Design the left upright of a manual pipetting workstation. It holds one end of the head's cross beam and a hook that the tip-loading lever pulls on. Datum: base top z 0, nozzle-array centre x = y = 0, y rearward, in mm.

- Base: screw holes for M4 at x −154, y 84, 136, 186; 4 mm dowels 7 high at y 96 and 174.
- Beam: steel, 15 x 50, lowered in from above. It ends at x −154 and fills y 110 to 125 from z 165 up. M4 threads in its end at y 118, z 172, 193, 209. It twists forward with up to 28 N m.
- Hook: a hard shoe 3 thick, underside at z 111.8, y 37 to 59, with an M3 screw at y 54. A roller presses it up with 500 N at y 42.
- Carriage stop: M4 set screw along x at y 145, z 193.

Stay between x −148 and −162. Ahead of y 36, and under the shoe to y 60, the roller needs free space. Ethanol-wiped; 300 a year.

Beam and hook must keep their places relative to the base, so one plate carries both.

It is milled from 8 mm 6061 and anodised. Eight millimetres leaves 2 mm of metal on each side of the M4 threads in its lower edge. The hook's pull bends the 21 mm front post most: even alone, it would see 500 N x 46 mm / (8 x 21²/6 mm³), about 39 MPa.

The beam drops into a rebate 4 mm deep, half the plate. Its ledge sets the height and its rear shoulder the fore-and-aft position. The front is open, so three countersunk screws from outside hold the beam against its twist. The rebate's inner corner is relieved, because a cutter's radius would hold the beam's square edge off its seat.

The hook reaches forward to y 37, just behind the descending roller, and the upright stands back at y 77. A window leaves posts of 21 and 18 mm.

Dowel holes are reamed to 4.02 mm, so the frame slides onto its dowels and can come off again.

The model, in build123d:

```python
"""Left side frame. x = 0 is the middle of the plate, which stands at x -154 in the brief; y and z are as in the brief."""

from math import cos, radians
from build123d import *

NEST_DEPTH = 2.5
RACK_H = 58
COLLAR_H = 9.5
FOOT_H = 15
BASE_T = 10
BASE_Z = FOOT_H + BASE_T
TRAY_T = 8
RAIL_H = 9
TRAY_Z = BASE_Z + RAIL_H
NEST_Z = TRAY_Z + TRAY_T - NEST_DEPTH
FRAME_X = 154
FRAME_T = 8
FRAME_HOLES = (84, 136, 186)
FRAME_PINS = [(s * FRAME_X, y) for s in (-1, 1) for y in (96, 174)]
HOOK_Y = 37
SHOE_T = 3
SHOE_SCREW_Y = 54
BEAM_Y, BEAM_T, BEAM_Z, BEAM_H = 110, 15, 190, 50
BEAM_END_HOLES = [(118, 197), (118, 218), (118, 234)]
CROSS_Z = 218
HEAD_STOP = (145, CROSS_Z)
PUMP_Z, TIP_Z = 176, -6
ROLLER_D = 12
LOAD_Z = 78
LOAD_ANGLE = 12
LEG_L = 63.5
LEG_ANGLE = 6.5
SEATED = PUMP_Z + TIP_Z - (NEST_Z + RACK_H + COLLAR_H)  # descent at which the tips are home
HOOK_Z = PUMP_Z - SEATED + LOAD_Z - LEG_L * cos(radians(LEG_ANGLE + LOAD_ANGLE)) + ROLLER_D / 2
PRESS = 0.02  # the holes for the m6 dowels are reamed this much over size, to slide
PITCH = {3: 0.5, 4: 0.7, 5: 0.8, 6: 1, 7: 0.5, 8: 1.25, 12: 1.5}
CLEARANCE = {3: 3.4, 4: 4.5, 5: 5.5, 6: 6.6}
DOWN = [0, 0, -1]
RIGHT = [1, 0, 0]
HANGING = (Align.CENTER, Align.CENTER, Align.MAX)


def outline(*corners):
    """A polygon; a third number rounds that corner."""
    Polygon(*[corner[:2] for corner in corners], align=None)
    for u, v, radius in (corner for corner in corners if len(corner) == 3):
        fillet(vertices().sort_by_distance((u, v, 0))[0], radius)


def on(way, level, points):
    """Places on the face that looks along `way`; the points give the other two coordinates."""
    k = [abs(c) for c in way].index(1)
    return [Plane((*p[:k], level, *p[k:]), z_dir=way).location for p in points]


def drill(places, *steps):
    with Locations(*places):
        for d, depth in steps:
            Cylinder(d / 2, depth, align=HANGING, mode=Mode.SUBTRACT)


def tap(places, d, depth):
    drill(places, (d, depth), (round(d - PITCH[d], 1), depth + 2 * PITCH[d]))


def ream(places, d, depth):
    drill(places, (d, depth), (round(d - 0.2, 1), depth + 0.6))


def countersink(places, d, through):
    drill(places, (CLEARANCE[d], through))
    with Locations(*places):
        Cone(d / 2, 1.12 * d, 0.62 * d, align=HANGING, mode=Mode.SUBTRACT)


side = -1

hook, ledge = HOOK_Z + SHOE_T - BASE_Z, BEAM_Z - BASE_Z
top = ledge + BEAM_H + 1
with BuildPart() as part:
    with BuildSketch(Plane.YZ):
        outline((69, 0), (192, 0), (200, 16, 8), (200, 172, 20), (156, top, 12), (BEAM_Y, top, 2), (BEAM_Y, 152, 14), (88, 150, 20),
                (HOOK_Y, 142, 5), (HOOK_Y, hook), (77, hook, 10), (77, 12, 20))
    extrude(amount=FRAME_T / 2, both=True)
    with BuildSketch(Plane.YZ):
        outline((98, 20, 10), (182, 20, 10), (182, 152, 10), (132, 152, 10), (98, 112, 20))
    extrude(amount=FRAME_T / 2, both=True, mode=Mode.SUBTRACT)
    with BuildSketch(Plane.YZ):  # rebate for the beam, its corner relieved
        with Locations((BEAM_Y + BEAM_T, ledge)):
            Rectangle(30, 60, align=(Align.MAX, Align.MIN))
        with Locations((BEAM_Y + BEAM_T - 2, ledge + 2)):
            Circle(3.5)
    extrude(amount=-side * FRAME_T / 2, mode=Mode.SUBTRACT)
    countersink(on([side, 0, 0], side * FRAME_T / 2, [(y, z - BASE_Z) for y, z in BEAM_END_HOLES]), 4, FRAME_T)
    drill(on(RIGHT, FRAME_T / 2, [(HEAD_STOP[0], HEAD_STOP[1] - BASE_Z)]), (4, FRAME_T))
    ream(on(DOWN, 0, [(0, y) for _, y in FRAME_PINS[:2]]), 4 + PRESS, 8)
    tap(on(DOWN, 0, [(0, y) for y in FRAME_HOLES]), 4, 11.5)
    tap(on(DOWN, hook, [(0, SHOE_SCREW_Y)]), 3, 8)

result = part.part
```
